A toy quadcopter's body is closed from above by this piece, at 300,000 a year. With heights from the floor and the four propeller axes 80 mm from the middle on the diagonals, it meets the lower frame at 22 mm, where the frame's edge is rebated 0.9 mm deep behind a 0.4 mm rim; the frame has holes for 1.4 mm screws from below at 50 and 22 mm inward and 8.5 mm outward of each axis, with seats at 19.0 mm on the frame and at 21.3 and 21.3 mm on the ears of a motor carrier that is clamped between, and one at the tail, 35.2 mm behind the body's middle and 2.2 mm to the right, with its seat at 26 mm. Round each axis turns a gear of 11.8 mm diameter between 26.3 and 27.9 mm, driven by a 4.2 mm pinion 7.23 mm inward, and the blades sweep a 47 mm radius above 33 mm; a bump on a guard loads an arm with 8 N.

With its 13 screws the shell turns each open arm of the frame into a closed box, which is what resists twisting when a guard is hit. It is moulded in ABS with a 1 mm wall, parted at the seam.

A lip 0.8 mm deep drops inside the frame's rim with 0.1 mm of play, so the halves can't slide sideways past each other. The 13 bosses are 3.2 mm thick and reach down to the seats given. Their pilot holes start at 1.15 mm for the 1.4 mm screws.

The gears stand as high as the arms' roof, so the roof is open round them. Each well has a radius of 6.6 mm, which clears the gear by 0.7 mm, and runs on into a narrower end round the pinion. Its sides open upward at 4°, so that plugs in the cavity can form it without a slide.

CAD program (build123d, mm):

```python
"""Upper shell."""

from functools import cache
from math import acos, cos, degrees, hypot, pi, radians, sin, tan
from build123d import *

REACH = 80  # middle to propeller axis
ARMS = (225, 315, 45, 135)  # front right, front left, rear left, rear right
SEAM, DRAFT = 22, 1.5
SHELL_WALL = 1
RIM, LIP_H, LIP_PLAY = 0.4, 0.8, 0.1  # a stepped seam: the shell's lip lies inside the frame's rim
BELLY, ARM_BOTTOM = 16, 16.5
CANOPY = [(-38, 7, 2.9, (4.2, 2.6), (5.6, 2), (6.5, 1.1)),
          (-33, 10, 5.4, (5.5, 5), (7.8, 3.2), (9.4, 1.6)),
          (-26, 14.5, 8.6, (6.9, 7.7), (10.8, 4.7), (13.5, 2.2)),
          (-14, 18.5, 13, (8.3, 11.7), (13, 8), (16.9, 4)),
          (-1, 19.3, 15.7, (8.2, 14.3), (12.9, 11.3), (17.1, 6)),
          (11, 20, 15.4, (6.7, 14.2), (11.8, 12.6), (17.2, 7)),
          (20, 18.5, 13.8, (5.2, 12.9), (10.5, 13.2), (16, 7.8)),
          (28, 12.8, 12.2, (4.1, 11.6), (9, 13.7), (11.7, 9.8)),
          (36, 10.2, 11.1, (3.3, 10.7), (7.8, 14.4), (9.6, 11.6)),
          (42.5, 8.8, 10.3, (2.8, 10.1), (6.6, 13.9), (8.3, 12.4))]
CANOPY_BULGES = (-0.07, 0.08, 0)
ARM = [(-67, 12, 1.8, 10.6), (-57, 8.6, 0.8, 8.2), (-47, 6.7, 0.6, 6.8), (-33, 5.3, 0.8, 5.7), (-20, 4.4, 1.4, 5.4),
       (-16, 5.1, 2.1, 5.5), (-11.5, 6.9, 4.4, 5.7), (-7, 8.5, 6.4, 5.8), (-2.5, 9.2, 7.5, 5.8), (2, 9, 7.4, 5.6), (6, 7.6, 5.9, 5.1),
       (9, 5.3, 3.6, 4.7), (11.2, 2.8, 1.1, 4.3)]
ARM_KINKS, SHOULDER = (4, 10), (1, 0.8)
WELL_R, WELL_TAIL_R, WELL_TAIL_X, WELL_Z = 6.6, 2.5, -9.8, 25
POD = [(0, -13.2, 0.5, 5.3, 0), (5, -14.1, 1.6, 6, 0.03), (10, -15.1, 2.7, 6.8, 0.08), (14, -16.9, 3.5, 7.4, 0.22), (18, -20.3, 4.2, 7.5, 0.45)]
NOSE_LEAN = 12
LENS_Z = 17.2
LENS_D = 8.8
MOUTH_X, MOUTH_FLOOR = 5.8, 17.6  # each arm is open at its end for the guard's foot
LEAD_X = 3
LEAD_D = 1.2
LEAD_PINCH = 0.2
BAY_Y = (-28, 8.5)
PILOT_D = 1.1
BOSS_D = 3.2
ROOT_SCREW_X, CARRIER_SCREW_X, GUARD_SCREW_X = -50, -22, 8.5
ROOT_PAD_TOP = 19
EAR_TOP = 21.3
SHELL_BOSSES = ((ROOT_SCREW_X, ROOT_PAD_TOP, 27.8), (CARRIER_SCREW_X, EAR_TOP, 26.4), (GUARD_SCREW_X, EAR_TOP, 25.6))  # x, lower end, top of the pilot hole
TAIL_X, TAIL_Y, TAIL_PAD_TOP, TAIL_PILOT_TOP = -2.2, 35.2, 26, 32  # the power leads go round the post of the tail's screw
ARM_PLACES = [Rot(0, 0, a) * Pos(REACH, 0, 0) for a in ARMS]


def post(x, y, z0, z1, d, draft=0.0):
    """A round post or hole, d across at z0, that narrows toward z1 by its draft."""
    plane = Plane((x, y, z0), z_dir=(0, 0, z1 - z0))
    high = abs(z1 - z0)
    return Solid.make_cone(d / 2, d / 2 - high * tan(radians(draft)), high, plane) if draft else Solid.make_cylinder(d / 2, high, plane)


def block(x, y, z0, z1, long, wide, draft=DRAFT):
    """A rectangular rib or pocket, long x wide at z0, that narrows toward z1 by its draft."""
    less = 2 * abs(z1 - z0) * tan(radians(draft))
    return Solid.make_loft([Wire.make_rect(long - k, wide - k, Plane.XY.offset(z)).moved(Pos(x, y)) for z, k in ((z0, 0), (z1, less))], True)


def skin(rows, inset, side, bulges, leans, kinks=()):
    """A body along x over (side 1) or under (-1) the seam, lying inset inside its rows: x and a half section from the crown to the seam.
    bulges: how far each face between two creases swells. leans: the draft of each end. kinks: the rows at which it turns sharply."""
    rows = [(x, [Vector(*p) for p in points]) for x, points in rows]
    sections = []
    for i, (x, points) in enumerate(rows):
        (xa, before), (xb, after) = rows[max(i - 1, 0)], rows[min(i + 1, len(rows) - 1)]
        rates = [(b - a) / (xb - xa) for a, b in zip(before, after)]
        way, lean = (1, leans[0]) if i == 0 else (-1, leans[1]) if i == len(rows) - 1 else (0, 0)
        step = way * inset
        points = [p + rate * step for p, rate in zip(points, rates)]
        normals = [Vector(a.Y - b.Y, b.X - a.X).normalized() for a, b in zip(points, points[1:])]
        depths = [inset * hypot(1, n.dot(a + b) / 2) for n, a, b in zip(normals, rates, rates[1:])]
        faces = [(Vector(-normals[0].X, normals[0].Y), depths[0]), *zip(normals, depths)]
        inner = [points[0] - Vector(0, depths[0] / normals[0].Y)]
        for p, (m, d), (n, e) in zip(points[1:], faces[1:], faces[2:]):
            inner.append(p - Vector(d * n.Y - e * m.Y, e * m.X - d * n.X) / m.cross(n).Z)
        foot, down = points[-1] - normals[-1] * depths[-1], points[-1] - points[-2]
        inner.append(foot + down * ((-0.5 - inset - foot.Y) / down.Y))
        curves = [(a, (a + b) / 2 + n * (2 * k * (b - a).length), b) for a, b, n, k in zip(inner[1:], inner[2:], normals[1:], bulges)]
        flip = lambda p: Vector(-p.X, p.Y)
        crown = (flip(inner[1]), Vector(0, 2 * inner[0].Y - inner[1].Y), inner[1])
        curves = [*([flip(p) for p in c[::-1]] for c in curves[::-1]), crown, *curves, (inner[-1], flip(inner[-1]))]
        place = lambda p: Vector(x + step + way * tan(radians(lean)) * p.Y, p.X, SEAM + side * p.Y)
        sections.append(Wire([Edge.make_bezier(*map(place, c)) for c in curves]))
    ends = [0, *kinks, len(rows) - 1]
    first, *rest = [Solid.make_loft(sections[a:b + 1]) for a, b in zip(ends, ends[1:])]
    return first.fuse(*rest) if rest else first


def pod_body(inset):
    sections = []
    for i, (z, back, front, half, egg) in enumerate(POD):
        below, above = POD[max(i - 1, 0)], POD[min(i + 1, len(POD) - 1)]
        back, front = back + inset * hypot(1, (above[1] - below[1]) / (above[0] - below[0])), front - inset
        turns = [k * pi / 6 for k in range(12)]
        points = [((back + front) / 2 + (front - back) / 2 * cos(t), (half - inset) * sin(t) * (1 + egg * cos(t)), z + inset * (i in (0, len(POD) - 1))) for t in turns]
        sections.append(Wire([Edge.make_spline([Vector(p) for p in points], periodic=True, parameters=list(range(13)))]))
    return Solid.make_loft(sections)


@cache
def upper_hull(inset):
    """The upper shell, solid, so far inside its outer face."""
    canopy = [(y, [(0, crown), *creases, (wide, 0)]) for y, wide, crown, *creases in CANOPY]
    roof = [(x, [(0, high), (top, high), (top + SHOULDER[0], high - SHOULDER[1]), (wide, 0)]) for x, wide, top, high in ARM]
    arm = skin(roof, inset, 1, (0.12, 0), (0, 8), ARM_KINKS)
    with BuildPart() as hull:
        add(skin(canopy, inset, 1, CANOPY_BULGES, (6, 3)), rotation=(0, 0, 90))
        with Locations(*ARM_PLACES):
            add(arm)
    return hull.part


@cache
def lower_hull(inset):
    """The lower frame, solid, so far inside its outer face."""
    def trough(rows, deep):
        return [(x, [(0, deep), (wide - 1.9, deep), (wide - 0.35, deep - 1.5), (wide, 0)]) for x, wide, *_ in rows]

    arm = skin(trough(ARM, SEAM - ARM_BOTTOM), inset, -1, (0.17, 0), (0, 4), ARM_KINKS) + pod_body(inset)
    nose = Plane((0, CANOPY[0][0], SEAM), x_dir=(1, 0, 0), z_dir=(0, cos(radians(NOSE_LEAN)), sin(radians(NOSE_LEAN))))
    with BuildPart() as hull:
        add(skin(trough([(CANOPY[0][0] - 0.5, CANOPY[0][1] - 0.3), *CANOPY[1:]], SEAM - BELLY), inset, -1, (0.17, 0), (0, 4)), rotation=(0, 0, 90))
        with BuildSketch(Plane((0, BAY_Y[0] - 0.3 - inset, LENS_Z), x_dir=(1, 0, 0), z_dir=(0, 1, -tan(radians(DRAFT))))):  # chin
            Circle(LENS_D / 2 + 0.5 - inset)
        extrude(amount=12, dir=(0, -1, 0))
        split(bisect_by=nose.offset(inset))
        with Locations(*ARM_PLACES):
            add(arm)
    return hull.part


def seam_step(inset, deep):
    """What lies so far inside the frame's outer face, from the seam down."""
    outline = lower_hull(inset) & Face.make_rect(3 * REACH, 3 * REACH, Plane.XY.offset(SEAM - LIP_H / 2))
    return Solid.extrude(Pos(0, 0, LIP_H / 2) * outline.face(), (0, 0, -deep))


def gear_wells():
    tangent = degrees(acos((WELL_R - WELL_TAIL_R) / WELL_TAIL_X))
    nose, tail = Vector(WELL_R, 0).rotate(Axis.Z, tangent), Vector(WELL_TAIL_X, 0) + Vector(WELL_TAIL_R, 0).rotate(Axis.Z, tangent)
    with BuildPart() as well:
        with BuildSketch(Plane.XY.offset(WELL_Z)):
            with BuildLine():
                ThreePointArc(nose, (WELL_R, 0), (nose.X, -nose.Y))
                ThreePointArc(tail, (WELL_TAIL_X - WELL_TAIL_R, 0), (tail.X, -tail.Y))
                Line(nose, tail)
                Line((nose.X, -nose.Y), (tail.X, -tail.Y))
            make_face()
        extrude(amount=4, taper=-4)
    return [place * well.part for place in ARM_PLACES]


def frame_notches():
    """What is open to the seam: the mouths for the guards, and the notch for the power leads."""
    mouths = [place * block(MOUTH_X + 5, 0, MOUTH_FLOOR, SEAM + 1, 10, 20, -3) for place in ARM_PLACES]
    return [*mouths, block(LEAD_X, CANOPY[-1][0], SEAM - LEAD_D + LEAD_PINCH, SEAM + 1, 2 * LEAD_D + 0.2, 4, -3)]


seats = [(place * Pos(x, 0), z, top) for place in ARM_PLACES for x, z, top in SHELL_BOSSES] + [(Pos(TAIL_X, TAIL_Y), TAIL_PAD_TOP, TAIL_PILOT_TOP)]
with BuildPart() as bosses:
    add([place * post(0, 0, z, SEAM + 15, BOSS_D, -1) for place, z, _ in seats])
    add([place * block(GUARD_SCREW_X + BOSS_D / 2, 0, SEAM, SEAM + 6, BOSS_D / 2, 2.4, -1) for place in ARM_PLACES])
    add(upper_hull(SHELL_WALL / 2) + block(0, 0, 0, SEAM, 3 * REACH, 3 * REACH, 0), mode=Mode.INTERSECT)
with BuildPart() as shell:
    add(upper_hull(0))
    split(bisect_by=Plane.XY.offset(SEAM))
    add(upper_hull(SHELL_WALL), mode=Mode.SUBTRACT)
    edge = shell.faces().filter_by(Plane.XY).sort_by(Axis.Z)[0]
    add((Solid.extrude(edge, (0, 0, -LIP_H)) & seam_step(RIM + LIP_PLAY, 2 * LIP_H)) - frame_notches())  # lip
    add(bosses.part)
    add([place * post(0, 0, z, top, PILOT_D + 0.05, 0.5) for place, z, top in seats], mode=Mode.SUBTRACT)
    add(gear_wells(), mode=Mode.SUBTRACT)

result = shell.part
```
